Please design the upright that joins a front caster to the frame of a small indoor robot. Heights are from the floor.

Two catalogue clamps grip it at 195, one from the side and one from behind. Each is 34 high and hooks on the dovetail ribs of the clamp system's 28 mm tube (core 23.4, bore 20, four ribs). The caster's top is at 98. Its M12 stem screws into a knurled insert, 20.4 over the knurl and 30 deep, with a 2 mm flange that covers the lower end. A push-in cap with a 9 mm plug closes the top. Another frame tube passes overhead at 278.

The caster must be adjustable in height, because four wheels share a stiff frame. Take 190 N upward at a trail of 29, together with 190 N horizontally at the wheel's axle, 37.5 up. We need 200 a year.

The clamps settle the section: only the system's ribbed tube fits their hooks. What is left to choose is the length, and whether a plain tube is strong enough.

The worst section is at the clamps' lower edge, 178 above the floor. The horizontal push gives 190 x 140.5 = 26.7 N m and the trail adds 190 x 29 = 5.5 N m. The core alone, without the ribs' help, has a section modulus of about 590 mm³, so the stress is about 55 MPa. Extruded 6063-T6 takes that with more than twice in hand.

The tube starts at 100, on the insert's flange, and is 158 long, so it ends at 258. That leaves 46 above the clamps for sliding the leg down, and 20 below the tube overhead, less the cap's head. There are no cross holes: the ribs let the leg slide to any height, and a hole would fix one. It is sawn square, so that the flange sits flat.

The part in build123d (millimetres):

```python
"""Leg. It stands along z; z = 0 is its lower end, 100 above the floor."""

from functools import cache
from build123d import *

TUBE_D, TUBE_CORE_D, TUBE_BORE = 28, 23.4, 20  # core and bore
RIB_FOOT, RIB_HEAD = (10, 3.2), (14.5, 6.8)  # two points on a rib's flank
TUBE_R = TUBE_D / 2
LEG_LENGTH = 158
UP = (Align.CENTER, Align.CENTER, Align.MIN)


def ribbed_outline(core_r):
    with BuildSketch() as outline:
        with PolarLocations(0, 4):
            Polygon((RIB_FOOT[0], -RIB_FOOT[1]), (RIB_HEAD[0], -RIB_HEAD[1]), RIB_HEAD, RIB_FOOT, align=None)
        Circle(TUBE_R, mode=Mode.INTERSECT)
        Circle(core_r)
    return outline.sketch


@cache
def tube_section():
    with BuildSketch() as section:
        add(ribbed_outline(TUBE_CORE_D / 2))
        fillet([v for v in section.vertices() if abs(v.X * v.Y) > 1], 0.5)
        Circle(TUBE_BORE / 2, mode=Mode.SUBTRACT)
    return section.sketch


length = LEG_LENGTH
holes = ()
nut_holes = ()

with BuildPart() as part:
    extrude(tube_section(), length)
    for some, align in ((holes, Align.CENTER), (nut_holes, UP)):
        for z, diameter in some:
            with Locations(Plane.XZ.location * Pos(0, z)):
                Cylinder(diameter / 2, TUBE_D + 2, align=align, mode=Mode.SUBTRACT)

result = part.part
```
